- Closes the rear of a servomotor and carries the floating bearing, power connector and encoder.
- Datum: joint with the housing, z rearward; connectors at 90°, seen from the rear.
- Housing: 118 bore, 9 deep, sealed to IP54 by a 115.5 x 1.5 O-ring; four M6 cap screws with 11 mm washers (132 circle, 60° first), heads not proud; 4 mm dowel at 210°, radius 66.
- Bearing 47 x 14 at z = 13 to 27, free to slide; a spring behind it works at 2 mm height, 130 N; shaft 16 behind.
- Winding, inside the housing's bore: end insulator 108 across, z = -9 to -6.5; end turns reach z = 0.
- Ring-shaped circuit board, 106 outside, 50 bore, z = 5 to 6.6; its socket reaches z = 20.6. No loose lead (2 mm thick) may reach the rotor.
- Connector pedestal on the top flat, 65 from the axis, at z = 18.5: bore 29.5, M3 on a 29.4 square. An M4 earth screw must be reachable through it.
- Encoder arm at z = 40: two M3 at radius 31.5, 90° and 270°. Cover: 82 register, four M4 on a 66 circle at 45°.
- Radial load 386 N; 3,000 yearly.

The deep room, the central hub and the rib across the room call for a casting. A356 from a steel mould suits 3,000 a year and gives sound metal at the bearing. The core has 2° of draft and the outside 1°.

The hub is 60 mm across at its face, which stands at z = 8. It overlaps the board's 50 mm bore with a 1.4 mm gap, so a loose lead cannot slip through to the rotor. The bearing bore is 47.02 mm, so the ring can slide, and ends at z = 29 to leave the spring its 2 mm.

A 29.5 mm way runs 20 mm down from the top flat. Its floor meets a 10 mm wide rib with the M4 earth thread, straight under the opening, where a driver reaches it.

The rear wall is 6 mm thick, and 9 mm inside the 81.92 mm cover register, where the M3 and M4 threads are. Tie-screw heads sit flush in counterbores 7.6 mm deep.

The part in build123d (millimetres):

```python
"""Rear shield."""

import math
from build123d import *

FRAME = 130
LOBE = 41.5  # half width of each arm of the cross
LOBE_R = 4
REAR_DIAGONAL = 51
SHIELD_DRAFT, CORE_DRAFT = 1, 2
FRONT_L = 35
HOUSING_L = 98
REAR_L = 37
X_HOUSING = FRONT_L
X_REAR = X_HOUSING + HOUSING_L
REGISTER = 0.08
FLOAT = 0.02
LEAD_IN, EDGE_BREAK = 0.5, 0.3
CLEAR = {3: 3.4, 4: 4.5, 6: 6.6}  # ISO 273 clearance holes
TAP_DRILL = {3: 2.5, 4: 3.3, 6: 5}
REAR_SPIGOT_D = 118
SPIGOT_L = 8.5
GROOVE_W = 2.1
GROOVE_DEPTH = 1.15
GROOVE_AT = 1.9
ROOM_R = 54.8  # the room for the end turns, at the spigot's mouth
TIE = 6
TIE_PCD = 132
TIE_ANGLE = 60
TIE_SINK_D = 11.5
TIE_SINK = 7.6
DOWEL_ANGLE = 210
DOWEL_HOLE = 8
DOWEL_SLIP_D = 4.1
REAR_BEARING = (20, 47, 14)
REAR_SEAT_D = REAR_BEARING[1] + FLOAT
X_REAR_BEARING = 146
X_SPRING = X_REAR_BEARING + REAR_BEARING[2]
REAR_HUB_R, REAR_HUB_FACE, REAR_FLOOR, REAR_GAP_D = 30, 8, 31, 18
SPRING_GAP = 2
COVER_PILOT_D, COVER_PILOT_H = 82, 3
ARM_SCREW_AT = 31.5
ARM_THREAD = 5.5
ARM_DRILLED = 7
COVER_PCD = 66
POWER_PITCH = 29.4
PEDESTAL_BORE, PEDESTAL_THREAD, PEDESTAL_DRILLED = 29.5, 8, 9.5
LEAD_WAY_D = PEDESTAL_BORE
LEAD_WAY_L = 20
X_POWER = X_REAR + REAR_L / 2
EARTH_RIB_W, EARTH_RIB_FACE, EARTH_AT, EARTH_THREAD, EARTH_DRILLED = 10, 22, 8, 8, 10.5
X_EARTH = X_POWER + EARTH_AT


def polar(r, angle):
    return r * math.cos(math.radians(angle)), r * math.sin(math.radians(angle))


def ring_of(pcd, count, first):
    return [polar(pcd / 2, first + k * 360 / count) for k in range(count)]


def square_of(pitch):
    return [(i * pitch / 2, j * pitch / 2) for i, j in ((1, 1), (-1, 1), (-1, -1), (1, -1))]


def slope(angle):
    return math.tan(math.radians(angle))


def outline(corners, plane=Plane.XY):
    """A closed sketch through corners (u, v), or (u, v, radius) where one is rounded."""
    area = sum(a[0] * b[1] - a[1] * b[0] for a, b in zip(corners, [*corners[1:], corners[0]]))
    with BuildSketch(plane) as sketch:
        Polygon(*[c[:2] for c in (corners if area > 0 else corners[::-1])], align=None)
        for u, v, radius in (c for c in corners if len(c) == 3):
            fillet(sketch.vertices().sort_by_distance((u, v, 0))[0], radius)
    return sketch.sketch


def turned(corners):
    """A half section (r, z), to be revolved about z."""
    return outline(corners, Plane.XZ)


def four_times(quarter):
    return [(x * c - y * s, x * s + y * c, *r) for c, s in ((1, 0), (0, 1), (-1, 0), (0, -1)) for x, y, *r in quarter]


def blind_hole(d, depth, thread=0):
    """A drilled hole from z = 0 downward, with the drill's point; tapped at d over the length thread."""
    core = (TAP_DRILL[d] if thread else d) / 2
    tapped = [(d / 2, -thread), (core, -thread)] if thread else []
    with BuildPart() as hole:
        revolve(turned([(0, 0), (d / 2, 0), *tapped, (core, -depth), (0, -depth - core * slope(20))]), Axis.Z)
    return hole.part


def underside(z):
    """A plane at z that looks down: its x is the piece's, its y the piece's reversed."""
    return Plane((0, 0, z), x_dir=(1, 0, 0), z_dir=(0, 0, -1))


def top_side(y, z):
    """A plane on the connector side of a piece that is built along z."""
    return Plane((0, y, z), x_dir=(1, 0, 0), z_dir=(0, 1, 0))


ON_FLOOR = (Align.CENTER, Align.CENTER, Align.MIN)
TIE_HOLES = ring_of(TIE_PCD, 4, TIE_ANGLE)
DOWEL_AT = polar(TIE_PCD / 2, DOWEL_ANGLE)
COVER_HOLES = ring_of(COVER_PCD, 4, 45)
ARM_HOLES = ring_of(2 * ARM_SCREW_AT, 2, 90)


def shield_section(corner, length, z):
    """The cross of a shield at its parting, from where it narrows by its draft over length."""
    grow = length * slope(SHIELD_DRAFT)
    flat, lobe, diagonal = FRAME / 2 + grow + 0.1, LOBE + grow / 2, corner + grow / 2
    radius = LOBE_R + grow
    return outline(four_times([(flat, lobe, radius), (diagonal, lobe, 1.5), (lobe, diagonal, 1.5), (lobe, flat, radius)]), Plane.XY.offset(z))


def rear_room(mouth):
    """The cored ring round the rear bearing's hub, open as far as mouth, with the rib for the earth screw across it."""
    lean = slope(CORE_DRAFT)
    root = EARTH_RIB_W / 2 + (REAR_L - EARTH_RIB_FACE) * lean
    with BuildPart() as room:
        revolve(turned([(REAR_HUB_R + (REAR_FLOOR - REAR_HUB_FACE) * lean, REAR_FLOOR), (ROOM_R - (REAR_FLOOR + SPIGOT_L) * lean, REAR_FLOOR),
                        (ROOM_R - (mouth + SPIGOT_L) * lean, mouth), (REAR_HUB_R - (REAR_HUB_FACE - mouth) * lean, mouth)]), Axis.Z)
        extrude(outline([(-root, REAR_L), (-EARTH_RIB_W / 2, EARTH_RIB_FACE, 1.5), (EARTH_RIB_W / 2, EARTH_RIB_FACE, 1.5), (root, REAR_L)], Plane.XZ),
                -FRAME / 2, mode=Mode.SUBTRACT)
        corners = [edge for edge in room.edges() if edge.bounding_box().min.Z > EARTH_RIB_FACE - 1]
        fillet([edge for edge in corners if edge.geom_type != GeomType.LINE or edge.center().Z > REAR_FLOOR - 1], 2)
    return room.part


def spigot(d, z, way):
    """A spigot with its O-ring groove, standing on z toward way."""
    r, floor = (d - REGISTER) / 2, d / 2 - GROOVE_DEPTH
    steps = [(0, 0), (r, 0), (r, GROOVE_AT), (floor, GROOVE_AT), (floor, GROOVE_AT + GROOVE_W), (r, GROOVE_AT + GROOVE_W),
             (r, SPIGOT_L - LEAD_IN), (r - LEAD_IN, SPIGOT_L), (0, SPIGOT_L)]
    return turned([(radius, z + way * h) for radius, h in steps])


SPRING_FLOOR = X_SPRING + SPRING_GAP - X_REAR
REAR_BORES = [
    (REAR_SEAT_D / 2 + LEAD_IN, REAR_HUB_FACE), (REAR_SEAT_D / 2, REAR_HUB_FACE + 1), (REAR_SEAT_D / 2, SPRING_FLOOR),
    (REAR_GAP_D / 2, SPRING_FLOOR), (REAR_GAP_D / 2, REAR_L + COVER_PILOT_H),
]

back = REAR_L + COVER_PILOT_H
with BuildPart() as shield:
    extrude(shield_section(REAR_DIAGONAL, REAR_L, 0), REAR_L, taper=SHIELD_DRAFT)
    Box(FRAME, FRAME, REAR_L, align=ON_FLOOR, mode=Mode.INTERSECT)
    revolve(spigot(REAR_SPIGOT_D, 0, -1), Axis.Z)
    r = (COVER_PILOT_D - REGISTER) / 2
    revolve(turned([(0, REAR_L), (r, REAR_L), (r, back - LEAD_IN), (r - LEAD_IN, back), (0, back)]), Axis.Z)
    # Room for the connection board, hub and its bores
    add(rear_room(-SPIGOT_L), mode=Mode.SUBTRACT)
    with Locations(underside(REAR_HUB_FACE)):
        Cylinder(REAR_HUB_R + 1, REAR_L, align=ON_FLOOR, mode=Mode.SUBTRACT)
    revolve(turned([(0, REAR_HUB_FACE), *REAR_BORES, (0, back)]), Axis.Z, mode=Mode.SUBTRACT)
    with Locations(Plane.XY.offset(REAR_L)), Locations(*TIE_HOLES):
        CounterBoreHole(CLEAR[TIE] / 2, TIE_SINK_D / 2, TIE_SINK)
    with Locations(Location((*DOWEL_AT, 0), (180, 0, 0))):
        add(blind_hole(DOWEL_SLIP_D, DOWEL_HOLE), mode=Mode.SUBTRACT)
    # Rear wall: cover screws and torque arm screws
    with Locations(Plane.XY.offset(back)):
        with Locations(*COVER_HOLES):
            Hole(4 / 2, back - REAR_FLOOR + 2)
        with Locations(*ARM_HOLES):
            add(blind_hole(3, ARM_DRILLED, ARM_THREAD), mode=Mode.SUBTRACT)
    # Top: way of the leads, the earth screw on its floor, and the pedestal's screws
    with Locations(top_side(FRAME / 2 - LEAD_WAY_L, X_EARTH - X_REAR)):
        add(blind_hole(4, EARTH_DRILLED, EARTH_THREAD), mode=Mode.SUBTRACT)
    with Locations(top_side(FRAME / 2, REAR_L / 2)):
        CounterSinkHole(LEAD_WAY_D / 2, LEAD_WAY_D / 2 + EDGE_BREAK, LEAD_WAY_L, counter_sink_angle=90)
        with Locations(*square_of(POWER_PITCH)):
            add(blind_hole(3, PEDESTAL_DRILLED, PEDESTAL_THREAD), mode=Mode.SUBTRACT)

result = shield.part
```
